Six of these insulators stand in a row, 86.7 mm apart, on a backplane board and receive rectifier plugs. Datum: pattern centre on the board's face; z toward the plug; mm.
1. Power places: x -24.9, -17.3, 9.7, 17.3, 24.9, y ±3.81. Soldered sockets: collar 4.6 across, z 9.5 to 12; barrel 3.8, to z 16.8, but 21.3 for earth (-24.9, -3.81).
2. The two mains sockets (upper left) are loose, in latches 6.1 across with a 7 x 0.7 rim on the board.
3. Signals: 5 x 3 grid of 3.81, centred x -4; contacts 0.4 x 2.9, to z 12.5.
4. Pins 2.39 and 1.02 thick. The plug stops at z 22.5 and arrives 1.5 off. Its guide recesses, 11.2 long, are centred x -23.7 (above) and 23.7 (below), with floors 11.5 from y 0.
5. Push 120 N.
6. Mains 277 V: 5 mm surface distance from a finger.
7. Soldered in place; 12,000 a year.

I mould it in PBT-GF30 V0, which stands soldering heat and 277 V. A straight pull keeps the tool simple: sockets enter from behind, pins from in front, and the two sides of the tool meet at a lip in each hole.

Each power place is a silo 6.3 mm across around a 3.9 mm bore, so the wall is about 1.1 mm at its foot and thins toward the lip. The mains lip lies 5.5 mm behind the face, which gives about 6 mm of surface to a finger. Soldered sockets press into 4.5 mm seats, 0.1 under their collars; the latches get 6.2 mm rooms.

Two diagonal blades stand 5 mm ahead of the silos. Over their last 4 mm they taper at both ends and on the inner face, and so take in about 2 mm of offset.

Six feet hold the body 0.8 mm off the board. That traps the latches' 0.7 mm rims and lets the solder joints vent. Four blind holes core the back.

CAD program (FreeCAD, mm):

```python
"""Connector housing. Origin on the board, in the middle of the contact pattern."""

import FreeCAD as App
import Part
from FreeCAD import Vector
from math import acos, atan2, cos, degrees, hypot, pi, radians, sin, tan

SIDES = (-1, 1)
GRID, GRID_X = 3.81, -4
MAINS = [(-24.9, GRID), (-17.3, GRID)]
EARTH, SPARE = (-24.9, -GRID), (-17.3, -GRID)
PLUS, MINUS = ([(x, s * GRID) for x in (9.7, 17.3, 24.9)] for s in (1, -1))
DC = [*PLUS, *MINUS]
SOLDERED = [EARTH, *DC]
HOUSING_L, HOUSING_W, FORK_W, FORK_ROOT = 81, 20.8, 10.4, 32.7
FLANGE_Z, FACE_Z, SILO_Z, BLADE_Z = 9, 12, 22.5, 27.5
BLOCK, SIGNAL_BLOCK, SILO_D, SILO_EDGE = (58.4, 16.2), (18.8, 12.2), 6.3, 0.5
BLADE_X, BLADE_Y, BLADE, BLADE_LEAD = 23.7, 13.2, (11, 3.2), (2, 1.8, 4)   # lead: at each end, on the inner face, its length
LOBE_Y, LOBE_SLOPE, FORK_SLOPE, FORK_TIP, DRAFT = 15.6, 3, 3.5, 1, 1
FLANGE_SLOT, FLANGE_SLOTS = (8.4, 1.2), [(6, 8.8), (-22.7, 8.8)]
CORING = [(-21.1, 1.3), (7.3, 1.1), (13.5, 1.8), (21.1, 1.8)]   # x and radius
STAND_OFF, FEET = 0.8, [(x, s * 6.8) for x in (-21.1, 0, 21.1) for s in SIDES]   # the solder joints vent under the housing
SEAT_D, SEAT_Z, COLLET_ROOM = 4.5, (9, 12), 6.2
FORK_SLOT, FORK_ROOM = (0.66, 2.9), 1.6     # at the back; draft closes the slot to 0.47 at the fork's throat
EARTH_LIP_Z, POWER_LIP_Z, FORK_LIP_Z = (SILO_Z - lip for lip in (1, 5.5, 9.8))   # 5.5 keeps 277 V a creepage of 6 from a finger
SOCKET_D, COLLAR_Z = 3.8, (9.5, SEAT_Z[1])
PIN_BORE = 2.6


def turned(profile):
    """Solid of revolution about z from (radius, z) points."""
    points = [Vector(r, 0, z) for r, z in profile]
    return Part.Face(Part.makePolygon([*points, points[0]])).revolve(Vector(0, 0, 0), Vector(0, 0, 1), 360)


def placed(body, places):
    """Copies of a body at (x, y) places."""
    return [body.translated(Vector(x, y, 0)) for x, y in places]


def rectangle(length, width, r=0, x=0):
    """Corners of a rectangle, as centres and radius, for a drafted solid."""
    a, b = length / 2 - r, width / 2 - r
    return [(x + a, b, r), (x - a, b, r), (x - a, -b, r), (x + a, -b, r)]


def drafted(corners, z, height, taper=DRAFT):
    """Solid that narrows from z over its height, up or down.

    The outline at z runs counter-clockwise round (x, y, radius) corners; the radius of a notch is negative.
    """
    levels = ((z, 0), (z + height, abs(height) * tan(radians(taper))))
    normals = []
    for (x, y, r), (next_x, next_y, next_r) in zip(corners, corners[1:] + corners[:1]):
        dx, dy = next_x - x, next_y - y
        normals.append(atan2(dy, dx) - acos((r - next_r) / hypot(dx, dy)))

    faces, rims, starts, ends = [], ([], []), [], []
    for (x, y, r), before, after in zip(corners, normals[-1:] + normals[:-1], normals):
        turn = (after - before + 3.2) % (2 * pi) - 3.2   # a half turn is a notch
        middle = before + turn / 2
        if r == 0 and turn > 0:
            start = end = [Vector(x - inset * cos(middle) / cos(turn / 2), y - inset * sin(middle) / cos(turn / 2), level)
                           for level, inset in levels]
        else:
            start, mid, end = [[Vector(x + (r - inset) * cos(a), y + (r - inset) * sin(a), level) for level, inset in levels]
                               for a in (before, middle, before + turn)]
            faces.append(Part.makeLine(*start).revolve(Vector(x, y, 0), Vector(0, 0, turn), degrees(abs(turn))))
            for rim, p, q, s in zip(rims, start, mid, end):
                if p.distanceToPoint(s) > 1e-6:   # an inner corner starts sharp
                    rim.append(Part.Arc(p, q, s).toShape())
        starts.append(start)
        ends.append(end)

    for p, q in zip(ends, starts[1:] + starts[:1]):
        faces.append(Part.Face(Part.makePolygon([p[0], q[0], q[1], p[1], p[0]])))
        for rim, a, b in zip(rims, p, q):
            rim.append(Part.makeLine(a, b))
    faces += [Part.Face(Part.Wire(Part.sortEdges(rim)[0])) for rim in rims]
    return Part.makeSolid(Part.Shell(faces))


def socket_cavity(lip_z, rear):
    # from the back: the given steps, a stop for the collar, and a bore for the barrel up to the lip
    barrel = SOCKET_D / 2 + 0.05
    return turned([(0, STAND_OFF), *rear, (barrel + (lip_z - SEAT_Z[1]) / 100, SEAT_Z[1]), (barrel, lip_z), (0, lip_z)])


def fork_cavity():
    # a slot that holds the fork on the pin's axis, crossed by a round room for the pin
    depth = FORK_LIP_Z - STAND_OFF
    room = Part.makeCone(FORK_ROOM / 2, FORK_ROOM / 2 - 0.11, depth, Vector(0, 0, STAND_OFF))
    room = room.rotated(Vector(0, 0, 0), Vector(0, 0, 1), 90)   # the cone's seam falls in the slot
    return drafted(rectangle(*FORK_SLOT), STAND_OFF, depth, taper=0.51).fuse(room).removeSplitter()


def mouth(lip_z, bore, funnel):
    """The pin's way from the face through a lip."""
    return turned([(0, lip_z), (bore / 2, lip_z), (bore / 2 + (SILO_Z - lip_z) / 110, SILO_Z - 0.5), (funnel / 2, SILO_Z), (0, SILO_Z)])


def housing_hollows():
    """(places, what is cored from behind, the mouth in front of it) for each kind of contact."""
    seat, room = SEAT_D / 2, COLLET_ROOM / 2
    pressed = [(seat + 0.25, STAND_OFF), (seat + 0.15, SEAT_Z[0] - 0.3), (seat, SEAT_Z[0]), (seat, SEAT_Z[1])]
    latched = [(room + 0.08, STAND_OFF), (room, COLLAR_Z[0] - 0.2), (seat + 0.15, COLLAR_Z[0] + 0.3), (seat + 0.12, SEAT_Z[1])]
    grid = [(GRID_X + i * GRID, j * GRID) for i in range(-2, 3) for j in (-1, 0, 1)]
    return [*[(places, socket_cavity(lip_z, rear), mouth(lip_z, PIN_BORE, 3.6)) for places, lip_z, rear in
              (([EARTH], EARTH_LIP_Z, pressed), ([*DC, SPARE], POWER_LIP_Z, pressed), (MAINS, POWER_LIP_Z, latched))],
            (grid, fork_cavity(), mouth(FORK_LIP_Z, 1.2, 1.9))]


def guide_blade():
    """Tapered at both ends and on its inner face, it draws the module's floating plug in from 2 aside."""
    (length, width), (ends, inner, lead) = BLADE, BLADE_LEAD
    sections = []
    for z, off_x, off_y in ((FACE_Z, 0, 0), (BLADE_Z - lead, 0, 0), (BLADE_Z, ends, inner)):
        lean = 2 * (z - FACE_Z) * tan(radians(DRAFT))
        section = rectangle(length - lean - 2 * off_x, width - lean - off_y, x=-BLADE_X)
        points = [Vector(x, BLADE_Y + off_y / 2 + y, z) for x, y, _ in section]
        sections.append([*points, points[0]])
    faces = [Part.Face(Part.makePolygon(section)) for section in (sections[0], sections[-1])]
    for low, high in zip(sections, sections[1:]):
        for i in range(4):
            faces.append(Part.Face(Part.makePolygon([low[i], low[i + 1], high[i + 1], high[i], low[i]])))
    return Part.makeSolid(Part.Shell(faces))


tip, edge, fork = HOUSING_L / 2, HOUSING_W / 2, FORK_W / 2
lobe_in, lobe_out = BLADE[0] / 2 - BLADE_X, -BLADE[0] / 2 - BLADE_X
half = [(tip, fork), (tip, fork + FORK_TIP), (tip - FORK_SLOPE, edge), (lobe_in + LOBE_SLOPE, edge), (lobe_in, LOBE_Y),
        (lobe_out, LOBE_Y), (lobe_out - LOBE_SLOPE, edge), (FORK_SLOPE - tip, edge), (-tip, fork + FORK_TIP), (-tip, fork)]
silo_top = SILO_D / 2 - 0.35

half_outline = [(FORK_ROOT + fork, 0, -fork), *[(x, y, 0) for x, y in half]]
flange = drafted([*half_outline, *[(-x, -y, r) for x, y, r in half_outline]], FLANGE_Z, FACE_Z - FLANGE_Z)
block = drafted(rectangle(*BLOCK, r=3.5), FLANGE_Z, STAND_OFF - FLANGE_Z)
signal_block = drafted(rectangle(*SIGNAL_BLOCK, r=0.6, x=GRID_X), FACE_Z, SILO_Z - FACE_Z)
foot = Part.makeCone(0.9, 1, STAND_OFF)
silo = turned([(0, FACE_Z), (SILO_D / 2, FACE_Z), (silo_top, SILO_Z - 2 * SILO_EDGE), (silo_top - SILO_EDGE, SILO_Z), (0, SILO_Z)])
blade = guide_blade()
slot_l, slot_w = FLANGE_SLOT
flange_slot = Part.makeBox(slot_l, slot_w, FACE_Z - FLANGE_Z, Vector(-slot_l / 2, -slot_w / 2, FLANGE_Z))
flange_slots = placed(flange_slot, [(s * x, s * y) for s in SIDES for x, y in FLANGE_SLOTS])

housing = flange.multiFuse([
    block,
    *placed(foot, FEET),
    signal_block,
    *placed(silo, [*MAINS, SPARE, *SOLDERED]),
    blade,
    blade.rotated(Vector(0, 0, 0), Vector(0, 0, 1), 180),
]).removeSplitter()
housing = housing.cut(flange_slots)
for places, *hollows in housing_hollows():
    for hollow in hollows:
        housing = housing.cut(placed(hollow, places))
for x, r in CORING:
    housing = housing.cut(Part.makeCone(r, r - 0.15, FLANGE_Z, Vector(x, 0, STAND_OFF)))

result = housing.removeSplitter()
Part.show(result)
```
